An air cylinder swings each of two sealing heads down through a flat link. This stud joins the link to the leg of the head's arm. Distances are from the leg's face.

- The leg is aluminium, 12 mm thick, with an M5 thread through it.
- The link is steel, 5 mm thick with a 5 mm bore. Its middle plane runs 12 mm from the face, and it must stay there while it turns a few degrees at each stroke.
- The stud enters the link as the head is slid sideways onto its pivot, and must come out of it again for service.
- The cylinder pulls with 108 N at most, square to the stud, up to 2,500 times an hour.
- The room is dry and clean.
- Two machine sides and 150 machines make 300 studs a year.

The pull acts 12 mm out from the leg, so the stud is loaded in bending, and its thread is the weak place. A 10 mm body therefore seats on the leg's face and takes the moment there. To keep it seated, the thread must hold 108 N x 12 mm / 4 mm = 324 N, which an M5 gives easily once tightened. Two flats, 8 mm apart, take the spanner. A 3.9 mm undercut behind the thread lets the body seat fully.

The body is 9.4 mm long and ends 0.1 mm short of the link. The link turns on a 4.95 mm journal, 5.2 mm long, so it has 0.1 mm free on each side. At the journal's root the stress is 108 x 2.6 / 11.9 = 24 MPa.

A groove 0.75 mm wide takes a snap-on clip, so the link comes off without unscrewing the stud. All of it is round apart from the flats, and is turned from 303 bar.

The part in FreeCAD (millimetres):

```python
"""Link stud."""

import FreeCAD as App
import Part
from FreeCAD import Vector

CLIP_GROOVE = 0.75
ARM_V = (34, 46)
CYLINDER_V = 22
LINK_T = 5
LINK_PIN = 5


def turn(steps, edge=0.4):
    """A turned body about z from (diameter, from, to) steps; its two ends are chamfered by edge."""
    rim = [(d / 2, z) for d, a, b in steps for z in (a, b)]
    (r0, z0), (r1, z1) = rim[0], rim[-1]
    rim = [(r0 - edge, z0), (r0, z0 + edge), *rim[1:-1], (r1, z1 - edge), (r1 - edge, z1)]
    points = [Vector(0, r, z) for r, z in rim + [(0, z1), (0, z0)]]
    profile = Part.Face(Part.makePolygon(points + points[:1]))
    return profile.revolve(Vector(0, 0, 0), Vector(0, 0, 1), 360)


def spanner_flats(shape, across, z):
    low, high = z
    for y in (-across, across / 2):
        shape = shape.cut(Part.makeBox(2 * across, across / 2, high - low, Vector(-across, y, low)))
    return shape.removeSplitter()


def make_link_stud():
    body = ARM_V[0] - CYLINDER_V - LINK_T / 2 - 0.1
    end = body + LINK_T + 0.2
    stud = turn([
        (5, -10, -1.6),
        (3.9, -1.6, 0),
        (10, 0, body),
        (LINK_PIN - 0.05, body, end),
        (4, end, end + CLIP_GROOVE),
        (LINK_PIN - 0.05, end + CLIP_GROOVE, end + 2.2),
    ])
    return spanner_flats(stud, 8, (0, body))


result = make_link_stud()
Part.show(result)
```
